This is the base plate of a desktop robot arm: it carries four 5 mm posts, tapped M3, on a 118 mm circle at 0, 90, 180 and 270°, and a controller board on spacers for M3 screws at (±39, −75) and (±39, 48) mm from the plate's centre. The loaded arm weighs 1.5 kg, and its centre of mass can lie up to 78 mm from the centre, whichever way the arm points; it must stand on a desk without tipping, on adhesive feet 8 mm across and 3 mm high with soles 6.7 mm across, and must also screw down solidly to a bench. The plate may be 200 mm across and weigh 300 g, is used indoors, and is needed 200 times a year.

Standing sets the outline. Sixteen feet on a 167 mm circle put the nearest tipping edge at 83.5·cos 11.25° + 3.4 = 85.3 mm, 7 mm beyond the centre of mass. The disc is 178 mm across, which leaves 1 mm of metal outside the foot pockets.

It is laser-cut from 4 mm aluminium and weighs about 260 g; steel would be nearly three times that. The thickness is for the underside, which is milled. The foot pockets are 2.5 mm deep and leave 1.5 mm of floor, where 2 mm sheet would be cut through. The feet stand 0.5 mm proud on a desk. Eight M3 holes on the same circle take bench screws, which press the feet in until the flat underside seats.

The eight holes for posts and board are countersunk from below, so no screw head touches the bench. Black anodising finishes it.

The model, in FreeCAD:

```python
"""Lower disc. Its underside is the mounting face: the screws' heads are sunk in it, and the feet lie in pockets."""

import math
import FreeCAD as App
import Part
from FreeCAD import Vector

M3_CLEAR = 3.4
SUNK_HEAD_D, SUNK_BY = 6.72, 0.1  # ISO 10642 M3, and how far it lies below the face
COUNTERSINK_D = SUNK_HEAD_D + 2 * SUNK_BY
LOWER_D, LOWER_T = 178, 4
BENCH_HOLES, BENCH_PCD = 8, 167  # for M3 screws into the bench
FEET = 16
FOOT_D = 8
FOOT_R = BENCH_PCD / 2
FOOT_POCKET_D, FOOT_POCKET_L = FOOT_D + 1, 2.5  # bench screws press the feet into their pockets, and the disc seats on its flat underside
POSTS = 4
POST_PCD = 118
BOARD_W = 86
BOARD_FRONT = -79
BOARD_BACK = 52
BOARD_INSET = 4
BOARD_HOLES = [(side * (BOARD_W / 2 - BOARD_INSET), y) for y in (BOARD_FRONT + BOARD_INSET, BOARD_BACK - BOARD_INSET) for side in (-1, 1)]


def polar_places(radius, count, start_angle=0):
    angles = [math.radians(start_angle + i * 360 / count) for i in range(count)]
    return [Vector(radius * math.cos(a), radius * math.sin(a), 0) for a in angles]


FOOT_PLACES = polar_places(FOOT_R, FEET, start_angle=180 / FEET)
POST_PLACES = polar_places(POST_PCD / 2, POSTS)
SUNK_PLACES = [*[Vector(x, y, 0) for x, y in BOARD_HOLES], *POST_PLACES]

disc = Part.makeCylinder(LOWER_D / 2, LOWER_T)
holes = [Part.makeCylinder(M3_CLEAR / 2, LOWER_T, place) for place in polar_places(BENCH_PCD / 2, BENCH_HOLES) + SUNK_PLACES]
disc = disc.cut(holes)

# 90 degree countersinks, open at the underside
sinks = [Part.makeCone(COUNTERSINK_D / 2, 0, COUNTERSINK_D / 2, place) for place in SUNK_PLACES]
disc = disc.cut(sinks)

pockets = [Part.makeCylinder(FOOT_POCKET_D / 2, FOOT_POCKET_L, place) for place in FOOT_PLACES]
disc = disc.cut(pockets)

result = disc
Part.show(result)
```
